- This part closes the front and left end of a flat wall heater, covers a 110 °C cable and lets the warm air out.
- Datum: x from the left end, z from mid-height, y from the back of the heater.
- It rests on a tray, 280 high, at y 24. The tray's lips cover z beyond ±134, and beyond ±128.5 at x 325 to 345 and 613 to 653.
- 3.2 mm rivets: x 335 and 623, z ±135.
- Left: a folded flange with its outer face at x 1, rivets at y 9, z ±100. Its place scatters with the bend.
- Right: the next front sheet starts at x 633.2.
- M6 wall screws at x 24 and 616, z ±120, are driven from the front.
- The cable passes under the right edge near z -90, up to y 16.5.
- Salt air, handling loads only. 1,000 a year.

A cover that must also breathe, in salt air: 1 mm 316 sheet, turret punched and folded. One 18 mm tool makes all 250 large holes. Of these, 246 are vents and four let a socket reach the wall screws. The outermost vents end at z ±132.5, just inside the tray's lips, so none is half blocked.

A finger also fits through an 18 mm vent and meets the cable 8.5 mm behind the front face, at 110 °C hot enough to burn at a touch. So the cover bears a hot-surface sign (ISO 7010 W017), 25 mm high, in the plain band around x 225, for whoever opens the enclosure that the heater warms. The triangle is 29 mm wide and fits the 32 mm between the vents. It is a printed polyester label that stands 150 °C, stuck on after folding; the program draws only the sheet and leaves it out. It only warns: a finger still fits, so the heater must be off and cool before anyone works beside it.

The left edge folds back 25 mm as the end wall. Its two rivet holes are 3.6 mm, against 3.3 mm elsewhere, to take up the scatter of the bends.

The right edge is held only by rivets near its corners, 270 mm apart, and would flap as plain sheet. An 8 mm fold inward stiffens it. The fold stops at z ±127, 1.5 mm short of the tray's wide lips, and is cut away from z -110 to -70 where the cable crosses. A 0.4 mm gap is left to the next sheet.

The part in FreeCAD (millimetres):

```python
"""Front cover."""

import FreeCAD as App
import Part
from FreeCAD import Vector

T = 1
HEIGHT = 280
DEPTH = 25
HALF = HEIGHT / 2
FIELD_L, SEAM_X, SEAM_GAP = 640, 633, 0.4
EDGE_X = 24
DIMPLE_Z = 120
DIMPLES = [(x, z) for x in (EDGE_X, FIELD_L - EDGE_X) for z in (-DIMPLE_Z, DIMPLE_Z)]
PARTITION_D, PARTITION_Z = 8, 127
NOTCH_Z, NOTCH_D = (-110, -70), 3
VENT_D, PITCH, VENT_Z, VENT_ROWS, END_ROWS = 18, 30, 123.5, 8, 6
STEP = PITCH // 2
FIELDS = [(50, 200), (250, 310), (360, 420), (470, 590)]
BANDS = [(left[1] + right[0]) / 2 for left, right in zip(FIELDS, FIELDS[1:])]  # left plain; the first bears the hot-surface label
RIVET_HOLE = 3.3
LIP_RIVET_Z, SEAM_RIVET = HALF - 5, 10
COVER_RIVETS = [(x, z) for x in (BANDS[1], SEAM_X - SEAM_RIVET) for z in (-LIP_RIVET_Z, LIP_RIVET_Z)]
END_RIVETS, END_HOLE = [(9, -100), (9, 100)], 3.6  # (y, z); the cover's holes take up the scatter of the bends


def vents():
    """Vent centres (x, z): four fields along each long edge, and a triangle at each end."""
    spots = []
    for row in range(VENT_ROWS):
        first, last = FIELDS[0][0] + row * STEP, FIELDS[-1][1] - row * STEP
        for left, right in FIELDS:
            for x in range(left + row % 2 * STEP, right + 1, PITCH):
                if first <= x <= last:
                    spots += [(x, VENT_Z - row * STEP), (x, row * STEP - VENT_Z)]
    for row in range(END_ROWS):
        reach = (END_ROWS - row) * STEP
        for z in range(-reach, reach + 1, PITCH):
            spots += [(EDGE_X + row * STEP, z), (FIELD_L - EDGE_X - row * STEP, z)]
    return spots


def folded(points, t):
    """A folded sheet, from the sharp corners of its section; the bends lie at the front."""
    outline = [Vector(x, y, -HALF) for x, y in points]
    sheet = Part.Face(Part.makePolygon(outline + outline[:1])).extrude(Vector(0, 0, HEIGHT))
    for y, radius in ((DEPTH, 2 * t), (DEPTH - t, t)):
        bends = [e for e in sheet.Edges
                 if abs(e.CenterOfMass.z) < 1e-4 and abs(e.CenterOfMass.y - y) < 1e-4]
        sheet = sheet.makeFillet(radius, bends)
    return sheet


def rounds(centres, d, direction):
    """A pattern of round holes."""
    return [Part.makeCylinder(d / 2, T, centre, direction) for centre in centres]


end = SEAM_X - SEAM_GAP / 2
section = [
    (0, 0), (0, DEPTH), (end, DEPTH), (end, DEPTH - PARTITION_D),
    (end - T, DEPTH - PARTITION_D), (end - T, DEPTH - T), (T, DEPTH - T), (T, 0),
]
cover = folded(section, T)

# the inward fold clears the tray's wide lips, and is notched for the heating cable
cover = cover.cut([
    Part.makeBox(2 * NOTCH_D, DEPTH, NOTCH_Z[1] - NOTCH_Z[0], Vector(end - NOTCH_D, 0, NOTCH_Z[0])),
    Part.makeBox(4 * T, DEPTH, HALF - PARTITION_Z, Vector(end - 2 * T, 0, -HALF)),
    Part.makeBox(4 * T, DEPTH, HALF - PARTITION_Z, Vector(end - 2 * T, 0, PARTITION_Z)),
])

holes = rounds([Vector(0, y, z) for y, z in END_RIVETS], END_HOLE, Vector(1, 0, 0))
holes += rounds([Vector(x, DEPTH, z) for x, z in vents() + DIMPLES], VENT_D, Vector(0, -1, 0))
holes += rounds([Vector(x, DEPTH, z) for x, z in COVER_RIVETS], RIVET_HOLE, Vector(0, -1, 0))

result = cover.cut(holes).removeSplitter()
Part.show(result)
```
